A robot's base has an end stop in which soft metal bars are crushed in an arc groove. The groove is open above and must be shut, or the bars would rise out of it. Radii are from the vertical axis, angles from straight back.

- Groove: middle radius 82 mm, 17 wide, 9 deep, reaching 87° to each side, in a flat ledge from radius 71 to 94.
- A slide in the groove has an Ø12 nose that stands up through the closure and moves up to 19° each way.
- A turning ring passes 3 mm above the ledge. It is solid from radius 71 to 75.5 and from 88.5 to 93.
- M3 threads in the ledge at ±94°, radii 77 and 87.
- The bars yield at 15 kN and swell on all sides.
- 1,500 a year.

With 3 mm of height, the closure cannot be thick enough to hold the swelling bars by itself. I let the ring above help. A 2 mm plate leaves 1 mm of running gap; when a bar pushes it up, its edges come to rest under the ring's two solid bands.

The plate is a 200° arc from radius 71 to 93, laser-cut from 42CrMo4, since mild steel would bend sooner at this thickness. It bears on the ledge 2.5 mm to each side of the groove.

A slot 14 mm wide, with its end centres at ±20°, gives the nose 1 mm to each side and room for its whole stroke. The four M3 holes are countersunk, because a raised head would strike the ring.

The model, in CadQuery:

```python
"""Stop roof."""

import math
import cadquery as cq

CLEARANCE = {2.5: 2.9, 3: 3.4, 4: 4.5, 5: 5.5, 6: 6.6, 8: 9, 10: 11}


def polar(radius, angles, u=0, v=0):
    return [(u + radius * math.cos(math.radians(a)), v + radius * math.sin(math.radians(a))) for a in angles]


STOP_PLAY = 1
SLIDE_NOSE = 12
ROOF, SLIDE_STROKE = 2, 20  # a steel roof shuts the bars' groove, but for a slot for the slide's nose
SPIGOT_D, LEDGE, LEDGE_INSIDE, LEDGE_SWEEP, A1_STOP_RADIUS = 186, (183, 198), 71, 100, 82
ROOF_SCREW = 3
ROOF_SCREWS = [p for off in (-5, 5) for p in polar(A1_STOP_RADIUS + off, (186 - LEDGE_SWEEP, 174 + LEDGE_SWEEP))]


def sector(inside, outside, start, end):
    """A piece of a ring between two radii and two angles."""
    middle = (start + end) / 2
    a, b, c = polar(inside, (start, middle, end))
    d, e, f = polar(outside, (end, middle, start))
    return (
        cq.Workplane("XY", origin=(0, 0, LEDGE[1]))
        .moveTo(*a)
        .threePointArc(b, c)
        .lineTo(*d)
        .threePointArc(e, f)
        .close()
        .extrude(ROOF)
    )


def arc_slot(radius, width, start, end):
    """A round-ended slot along an arc."""
    middle = (start + end) / 2
    a, b, c = polar(radius - width / 2, (start, middle, end))
    d, e, f = polar(radius + width / 2, (end, middle, start))
    return (
        cq.Workplane("XY", origin=(0, 0, LEDGE[1]))
        .moveTo(*a)
        .threePointArc(b, c)
        .tangentArcPoint(d, relative=False)
        .threePointArc(e, f)
        .tangentArcPoint(a, relative=False)
        .close()
        .extrude(ROOF)
    )


def make_stop_roof():
    """Its edges lie under the turning ring, which backs it when a bar swells. Heights count from the robot's mounting face, with the ledge at 198; straight back is -X."""
    return (
        sector(LEDGE_INSIDE, SPIGOT_D / 2, 180 - LEDGE_SWEEP, 180 + LEDGE_SWEEP)
        .edges("|Z")
        .fillet(2)
        .cut(arc_slot(A1_STOP_RADIUS, SLIDE_NOSE + 2 * STOP_PLAY, 180 - SLIDE_STROKE, 180 + SLIDE_STROKE))
        .faces(">Z")
        .workplane(origin=(0, 0, LEDGE[1] + ROOF))
        .pushPoints(ROOF_SCREWS)
        .cskHole(CLEARANCE[ROOF_SCREW], 2.24 * ROOF_SCREW, 90)
    )


result = make_stop_roof()
```
